The front leg of a garden toy's tripod needs a foot. Take the ankle's level axis as datum; it stands 32.6 mm above the ground. The leg comes down at 46 degrees and ends in a fork: the slot is 6.2 mm wide at the axis, with a square floor 9 mm back up the leg. The leg is 21 mm wide and 24 deep, and runs 19 mm past the axis. Seen from the side, its end has 11.5 mm corners, so it is all but half-round and no point of it lies much over 19 mm from the axis. A 2.9 mm screw through the fork is the pin.

The leg is reset in steps of 10 degrees either way, and lawns aren't flat, so the sole should follow by 15 degrees each way and then stop. The worst push is about 10 N. It drags over grass and paving, wet or dry. We build 100,000 toys a year, with one of these on each.

The foot gets scraped and knocked, so it is moulded in PP, parted along its middle web.

The sole is a 3 mm plate, 28 mm wide and flat for about 23 mm ahead of the ankle. Heel and toe turn up by 6 and 10 mm so that they slide over grass instead of digging in. A 3 mm web rises from it into the fork, with a boss 5.5 mm wide round a 3.2 mm hole. That leaves 0.35 mm a side in the slot, so the foot swings freely.

The web also makes the stops. Its two upper corners lie 11 mm from the pin and meet the fork's floor, 9 mm away, after 15 degrees each way. No extra part is needed. An upright plate in front of the leg's end joins web and sole and stiffens both.

The model, in FreeCAD:

```python
"""Front foot. The ankle's axis is z, with the origin at the middle of the foot's width; x points forward and y up."""

import math
import FreeCAD as App
import Part
from FreeCAD import Vector

CORE_DRAFT = 0.6
CLEAR_D = 3.2
PIVOT_Z = 187
FRONT_LIFT = 2
FRONT_SHORTER = 10
MOUTH = (120, -23)
LEG_SLOPE = 48
FRONT_ANKLE = 188
CHEEK_IN = 3.1
FORK_DEPTH = 9
FRONT_ROCK = 15
ROCK_STOP_R = 11
SOLE, SOLE_HALF, SHIN_HALF = 3, 14, 11.5
FRONT_SOLE = ((-13, 6), (0, 0), (27, 0), (35, 10))
FRONT_SHIN = ((22, -2), (20, 3))


def strip(points, width, radius, z):
    """The outline at height z of a round-ended band along points, its bends rounded by radius."""
    points = [Vector(x, y, z) for x, y in points]
    ways = [(b - a).normalize() for a, b in zip(points, points[1:])]
    normals = [Vector(-way.y, way.x, 0) for way in ways]
    r = width / 2
    left, right = [], []
    for i, point in enumerate(points[1:-1]):
        turn = 1 if ways[i].cross(ways[i + 1]).z > 0 else -1
        inward = (ways[i + 1] - ways[i]).normalize()
        centre = point + inward * (radius / math.cos(ways[i].getAngle(ways[i + 1]) / 2))
        spokes = [normals[i] * -turn, inward * -1, normals[i + 1] * -turn]
        left.append([centre + spoke * (radius - turn * r) for spoke in spokes])
        right = [[centre + spoke * (radius + turn * r) for spoke in reversed(spokes)]] + right
    first, last = points[0], points[-1]
    end = [last + normals[-1] * r, last + ways[-1] * r, last - normals[-1] * r]
    start = [first - normals[0] * r, first - ways[0] * r, first + normals[0] * r]
    arcs = left + [end] + right + [start]
    edges = []
    for before, arc in zip(arcs[-1:] + arcs[:-1], arcs):
        edges.append(Part.LineSegment(before[2], arc[0]).toShape())
        edges.append(Part.Arc(*arc).toShape())
    return Part.Wire(edges)


def pad_both(points, width, radius, half, draft=CORE_DRAFT, edge=0):
    """A band that has its full width at z = 0 and narrows toward both sides, where edge rounds it."""
    narrow = width - 2 * half * math.tan(math.radians(draft))
    solid = Part.makeLoft([strip(points, width, radius, 0), strip(points, narrow, radius, half)], True, True)
    if edge:
        solid = solid.makeFillet(edge, [e for e in solid.Edges if e.BoundBox.ZMin > half - 0.01])
    return solid.fuse(solid.mirror(Vector(0, 0, 0), Vector(0, 0, 1)))


def polar(r, angle):
    return r * math.cos(math.radians(angle)), r * math.sin(math.radians(angle))


def spin(angle):
    return App.Placement(Vector(0, 0, 0), App.Rotation(Vector(0, 0, 1), angle))


def leg_place(shorter):
    return App.Placement(Vector(MOUTH[0] - shorter, MOUTH[1], 0), App.Rotation(Vector(0, 0, 1), -LEG_SLOPE))


def ankle_point(lift, shorter, ankle):
    return (spin(lift) * leg_place(shorter)).multVec(Vector(ankle, 0, 0))


lift = FRONT_LIFT
shorter = FRONT_SHORTER
ankle = FRONT_ANKLE
sole = FRONT_SOLE
shin = FRONT_SHIN
rock = FRONT_ROCK

flat = SOLE / 2 - PIVOT_Z - ankle_point(lift, shorter, ankle).y
heel, toe = sole[0][0], sole[-1][0]

# The footprint, seen along y, with its corners rounded at heel and toe
plan = Part.makeBox(toe - heel + 5, 120, 2 * SOLE_HALF + 2, Vector(heel - 2, -60, -SOLE_HALF - 1))
for x, radius in ((heel - 2, 11), (toe + 3, 5)):
    corners = [e for e in plan.Edges if e.BoundBox.YLength > 100
               and abs(e.CenterOfMass.x - x) < 0.01 and abs(e.CenterOfMass.z) > SOLE_HALF]
    plan = plan.makeFillet(radius, corners)

spread = rock + math.degrees(math.acos(FORK_DEPTH / ROCK_STOP_R))
stops = [polar(ROCK_STOP_R, 180 - LEG_SLOPE + lift + s * spread) for s in (-1, 1)]
shin_foot = (shin[0][0] + 1, flat + 0.5)

tread = pad_both([(x, flat + y) for x, y in sole], SOLE, 5, SOLE_HALF).common(plan)
shank = pad_both([shin_foot, *shin], SOLE, 5, SHIN_HALF, edge=1)

corners = [*stops, (sole[1][0] + 2, flat), shin_foot, shin[0]]
points = [Vector(x, y, -SOLE / 2) for x, y in corners]
web = Part.Face(Part.makePolygon(points + points[:1])).extrude(Vector(0, 0, SOLE))

boss_half = CHEEK_IN - 0.35
boss_r = 4 - boss_half * math.tan(math.radians(CORE_DRAFT))
bosses = [Part.makeCone(4, boss_r, boss_half, Vector(0, 0, 0), Vector(0, 0, s)) for s in (1, -1)]

pivot = Part.makeCylinder(CLEAR_D / 2, 2 * CHEEK_IN, Vector(0, 0, -CHEEK_IN))

result = tread.multiFuse([shank, web, *bosses]).removeSplitter().cut(pivot).removeSplitter()
Part.show(result)
```
